- Turns a robot's shooter turret. One is needed a year.
- Drive: an idler of 35 teeth, module 1.5, 7.8 mm wide, with its axis 110.25 mm from the turret's. It runs 1.6 to 9.4 mm above the ring's underside.
- Torque: up to 4.7 N m at stall, either way.
- Six standoffs, 6 mm across and 14 long, stand on a 76 mm radius at 60° steps, two of them straight out to the sides. Washers lie under them, and the turret's base plate is screwed on top.
- A 127 mm ball rises through the middle. The base plate's opening is a 136 mm circle, joined to one of 61 mm radius set 12 mm to the rear.
- Indoors, dry, light dust.

The centre distance sets the tooth count: 2 × 110.25 / 1.5 − 35 = 112 teeth, 171 mm over the tips.

At stall the teeth carry 4.7 / 0.084 = 56 N. Over the idler's 7.8 mm width that bends a tooth at about 10 MPa, which solid PETG takes. So I print the ring, and a single piece needs no gear cutter. Wide beads, two to a side, fill each tooth.

The body is 14 mm high, the same as the standoffs, so it fills the space under the base plate. It drops over them through 6.2 mm holes with a small lead-in, and holds them upright. Between hole and tooth root 3 mm of wall remains. Towards the ball's opening, which copies the base plate's, it is 4.9 mm, but only 1.8 at the two rear standoffs, where the opening is widened.

The teeth are 12 mm high. A 1.2 mm flange under them is the face it prints on; the idler passes 0.4 mm above it.

The part in CadQuery (millimetres):

```python
"""Ring gear. It drops over the turret's six standoffs, and holds them upright; +y is to the rear."""

import math
import cadquery as cq

STANDOFF_D = 6
LEAD_IN = 0.4
COARSE = 1.5
RING_TEETH = 112
STACKS = 6
STACK_R = 76
RING_H = 14
BALL_BORE = 136
BALL_RELIEF = (12, 61)


def polar(radius, angle, about=(0, 0)):
    return about[0] + radius * math.cos(math.radians(angle)), about[1] + radius * math.sin(math.radians(angle))


STACK_PLACES = [polar(STACK_R, 360 * k / STACKS) for k in range(STACKS)]


def gear_teeth(module, teeth, backlash):
    """The outline of an involute gear of 20 degrees with a tooth on +x; its root must lie outside the base circle."""
    pitch = module * teeth / 2
    base, root, tip, step = pitch * math.cos(math.radians(20)), pitch - 1.25 * module, pitch + module, 360 / teeth
    thickness = module * math.pi / 2 - backlash
    involute = lambda r: math.tan(math.acos(base / r)) - math.acos(base / r)
    half = lambda r: math.degrees(thickness / (2 * pitch) + involute(pitch) - involute(r))
    flank = (root, (root + tip) / 2, tip)
    outline = cq.Workplane("XY").moveTo(*polar(root, -half(root)))
    for k in range(teeth):
        rise, fall = ([polar(r, k * step + way * half(r)) for r in flank] for way in (-1, 1))
        outline = outline.threePointArc(*rise[1:]).lineTo(*fall[2]).threePointArc(fall[1], fall[0])
        if k < teeth - 1:
            outline = outline.lineTo(*polar(root, (k + 1) * step - half(root)))
    return outline.close()


def ball_bore():
    """The ball rises here; the rear backs it where the flywheel first presses on it."""
    radius, (rear, relief) = BALL_BORE / 2, BALL_RELIEF
    lean = math.degrees(math.asin((radius - relief) / rear))
    return (
        cq.Workplane("XY")
        .moveTo(*polar(radius, 180 - lean))
        .threePointArc((0, -radius), polar(radius, lean))
        .lineTo(*polar(relief, lean, (0, rear)))
        .threePointArc((0, rear + relief), polar(relief, 180 - lean, (0, rear)))
        .close()
    )


pitch, post = COARSE * RING_TEETH / 2, STANDOFF_D / 2 + 0.1
ring = (
    cq.Workplane("XY")
    .circle(pitch + 3)
    .extrude(1.2)
    .union(gear_teeth(COARSE, RING_TEETH, 0.2).extrude(12))
    .union(cq.Workplane("XY").circle(pitch - 2.2).extrude(RING_H))
    .cut(ball_bore().extrude(RING_H))
    .cut(cq.Workplane("XY").pushPoints(STACK_PLACES).circle(post).extrude(RING_H))
)
ring = ring.faces("<Z").edges(cq.selectors.RadiusNthSelector(0)).chamfer(LEAD_IN)

result = ring
```
